- The fixed plate on a conveyor's frame to which its sliding chain drive is clamped.
- Datum: the driven roller's axle line, square to the plate.
- Behind it, two upright plates, 5.7 mm thick and 96 mm high, stand at 80 mm on each side and carry it from the rail. The rail's flanges end 17 to 30 mm behind it.
- In front, the drive's plate has upright slots for M12 screws, 68 mm to each side, at 38 mm below and 12 mm above the datum.
- A bar for the jack bolts sits on top, its underside 56 mm up.
- The axle's screw, on the datum, is fitted from the front. Its washer is 24 mm across.
- The drive's case comes up to 67 mm below the datum.
- Load when starting: the chain pulls up with 6.7 kN, 96 mm behind the front face. A 22 kg gearmotor hangs 126 mm in front.
- One per conveyor, 200 a year, in a dusty hall.

The drive is clamped from the aisle, and a spanner would hardly reach nuts in the narrow gap behind. So the plate itself is tapped M12 in four places. Its 12 mm thickness gives each thread one diameter of engagement.

Chain and gearmotor together tip the drive with 6.7 kN × 96 mm + 0.22 kN × 126 mm, about 670 N m. Tilting about the plate's lower edge, that adds about 4.3 kN to each upper screw, which an M12 carries easily.

The plate is 178 mm wide, which leaves 6 mm outside each upright plate for a weld. It reaches from 56 mm above the datum, where the bar rests, to 60 mm below, 7 mm clear of the raised case. A 28 mm hole in the middle passes the axle's screw and washer.

It is laser cut from S235 and tapped after welding, so heat can't distort the threads. The clamped face is masked from the powder coat, because paint there would creep and slacken the screws.

CAD program (build123d, mm):

```python
"""Drive bracket."""

from build123d import *

IN = 25.4
PLATE_T = 12
CORNER_R = 6
ACCESS_D = 28  # the axle's screw is put in and turned through the drive's two plates
BASE_W = 7 * IN
BRACKET_TOP, BRACKET_LOW = 56, -60
CLAMP_AT = [(y, z) for y in (-68, 68) for z in (-38, 12)]
FROM_FOOT = (Align.CENTER, Align.MIN)

with BuildPart() as part:
    with BuildSketch(Plane.YZ):
        with Locations((0, BRACKET_LOW)):
            RectangleRounded(BASE_W, BRACKET_TOP - BRACKET_LOW, CORNER_R, align=FROM_FOOT)
        with Locations(CLAMP_AT):
            Circle(12 / 2, mode=Mode.SUBTRACT)  # M12
        Circle(ACCESS_D / 2, mode=Mode.SUBTRACT)
    extrude(amount=PLATE_T)

result = part.part
```
